A steering servo's gear train folds back on itself, and this compound gear is where it turns. It runs on a fixed 1.0 mm steel pin. The pin stands in a boss 2.6 mm across, whose top is Z 0; the boss rises from a surface at Z -1.3.

Both meshes are with one neighbouring axis, 6.6 mm away. There a nylon pinion drives it: 9 teeth, module 0.3, 25°, shifted out 0.25 module, clear for meshing from Z -1.4 to 0.8. Above that it drives a nylon wheel: 25 teeth, module 0.4, 25°, shifted in 0.25 module, from Z 0.9 to 2.6. A boss of the cover ends at Z 3.5.

Stall brings 0.024 N·m to it, at low speed; free running is about 960 rpm. Greased for life. We need 200,000 a year.

With 44 teeth at module 0.3 in the lower mesh, the wheel has 35; with 33 at module 0.4 in the upper one, the pinion has 8.

The driving pinion lies mostly below the top of the pin's boss, so the wheel has to hang down round that boss. A cup 2.9 mm wide and 1.1 mm deep lets it, and the cup's floor becomes the thrust face. The wheel's 1.7 mm face then stays 0.2 mm above the surface below and 0.3 mm under the nylon wheel.

At stall the wheel's teeth carry 0.024 / 0.00525 = 4.6 N and the pinion's 0.024 / 0.0016 = 15 N, so the pinion has the coarser teeth with fully rounded roots. Above them a plain ring 2.1 mm wide ends 0.2 mm short of the cover.

Acetal suits two nylon partners. It is moulded to size, with 0.03 mm of play on the pin.

CAD program (build123d, mm):

```python
"""Second gear, cupped over the pin's boss; origin on the wheel's underside, which is Z -1.1 in the brief"""

import math
from build123d import *

LEAD_IN = 0.3
MESH_2 = (0.3, 9, 35)
MESH_3 = (0.4, 8, 25)
PRESSURE_ANGLE, SHIFT, TOPPING = 25, 0.25, 0.05  # in modules: pinions shifted out and wheels in, and what comes off the pinions' tips
BACKLASH = 0.05
FAR_PIN_D = 1
PIN_PLAY = 0.03
END_FLOAT, WHEEL_GAP = 0.2, 0.3
SECOND_Z = 20.5
SECOND_FACE = 1.7
THIRD_FACE = 1.7
THIRD_Z = SECOND_Z + SECOND_FACE + WHEEL_GAP
SECOND_TOP_Z = 24.9
CUP_D = 2.9
SECOND_CUP_H = 1.1
FIRST_HUB_D = 4.5
THRUST_D = 2.1
GATE_R, GATE_D, GATE_PIP, WELL_D, WELL_DEPTH = 3.1, 0.6, 0.2, 1.3, 0.3  # three pin gates, sunk in each compound gear's underside
UP = (Align.CENTER, Align.CENTER, Align.MIN)
DOWN = (Align.CENTER, Align.CENTER, Align.MAX)


def level(z):
    return Plane.XY.offset(z)


def polar(radius, degrees):
    return radius * math.cos(math.radians(degrees)), radius * math.sin(math.radians(degrees))


GATES = [polar(GATE_R, angle) for angle in (0, 120, 240)]


def tip_radius(module, teeth, shift):
    return module * (teeth / 2 + 1 + shift - (TOPPING if shift > 0 else 0))


def gear_outline(module, teeth, shift, thinning, z, first=0):
    """Involute spur teeth at height z, the first of them so many pitches from +X."""
    angle = math.radians(PRESSURE_ANGLE)
    pitch_r = module * teeth / 2
    base_r, root_r, tip_r = pitch_r * math.cos(angle), pitch_r - module * (1.25 - shift), tip_radius(module, teeth, shift)
    thickness = module * (math.pi / 2 + 2 * shift * math.tan(angle)) - thinning

    def roll(radius):
        return math.acos(min(base_r / radius, 1))

    def half_width(radius):
        return math.degrees(thickness / (2 * pitch_r) + math.tan(angle) - angle - math.tan(roll(radius)) + roll(radius))

    # Below the foot the gap is a full round, tangent to both flanks, so that the root has no notch
    foot_r = pitch_r
    for _ in range(20):
        gap = math.pi / teeth - math.radians(half_width(foot_r))
        half_gap, slant = foot_r * math.sin(gap), gap + roll(foot_r)
        foot_r = math.hypot(half_gap, root_r + half_gap * (1 - math.sin(slant)) / math.cos(slant))
    start_r = max(base_r, foot_r)
    flank = [start_r + (tip_r - start_r) * part for part in (0, 0.15, 0.4, 0.7, 1)]
    step, foot, land = 360 / teeth, half_width(foot_r), half_width(tip_r)
    with BuildSketch(level(z)) as outline:
        with BuildLine():
            for at in ((first + k) * step for k in range(teeth)):
                for side in (-1, 1):
                    Spline([polar(r, at + side * half_width(r)) for r in flank])
                    if foot_r < base_r:
                        Line(polar(foot_r, at + side * foot), polar(base_r, at + side * foot))
                Line(polar(tip_r, at - land), polar(tip_r, at + land))
                ThreePointArc(polar(foot_r, at + foot), polar(root_r, at + step / 2), polar(foot_r, at + step - foot))
        make_face()
    return outline.sketch


def pinion_outline(mesh, z):
    """A gap faces -X."""
    return gear_outline(mesh[0], mesh[1], SHIFT, 0, z, first=(mesh[1] + 1) % 2 / 2)


def wheel_outline(mesh, backlash=BACKLASH):
    return gear_outline(mesh[0], mesh[2], -SHIFT, backlash, 0)


def led_in_hole(diameter, depth, lead_in=LEAD_IN):
    """A cutter for a hole that runs down from its origin, with a chamfered mouth."""
    with BuildPart() as cutter:
        Cylinder(diameter / 2, depth, align=DOWN)
        Cone(diameter / 2, diameter / 2 + lead_in / 2, lead_in, align=DOWN)
    return cutter.part


def from_below(x, y, z):
    return Location((x, y, z), (180, 0, 0))


driven = MESH_2
face = SECOND_FACE
driving = MESH_3
teeth_top = THIRD_Z + THIRD_FACE + END_FLOAT - SECOND_Z
top = SECOND_TOP_Z - SECOND_Z
pin_d = FAR_PIN_D
cup_h = SECOND_CUP_H
hub_h = 0

with BuildPart() as gear:
    extrude(wheel_outline(driven), face)
    extrude(pinion_outline(driving, face), teeth_top - face)
    if top > teeth_top:
        Cylinder(THRUST_D / 2, top, align=UP)
    if hub_h:
        Cylinder(FIRST_HUB_D / 2, hub_h, align=UP)
    if cup_h:
        Cylinder(CUP_D / 2, cup_h, align=UP, mode=Mode.SUBTRACT)
    with Locations(from_below(0, 0, cup_h)):
        add(led_in_hole(pin_d + PIN_PLAY, top - cup_h), mode=Mode.SUBTRACT)
    # Each gate breaks off in a well, short of the wheel's face and away from the thrust faces
    with Locations(GATES):
        Cylinder(WELL_D / 2, WELL_DEPTH, align=UP, mode=Mode.SUBTRACT)
    with Locations([(x, y, WELL_DEPTH) for x, y in GATES]):
        Cylinder(GATE_D / 2, GATE_PIP, align=DOWN)

result = gear.part
```
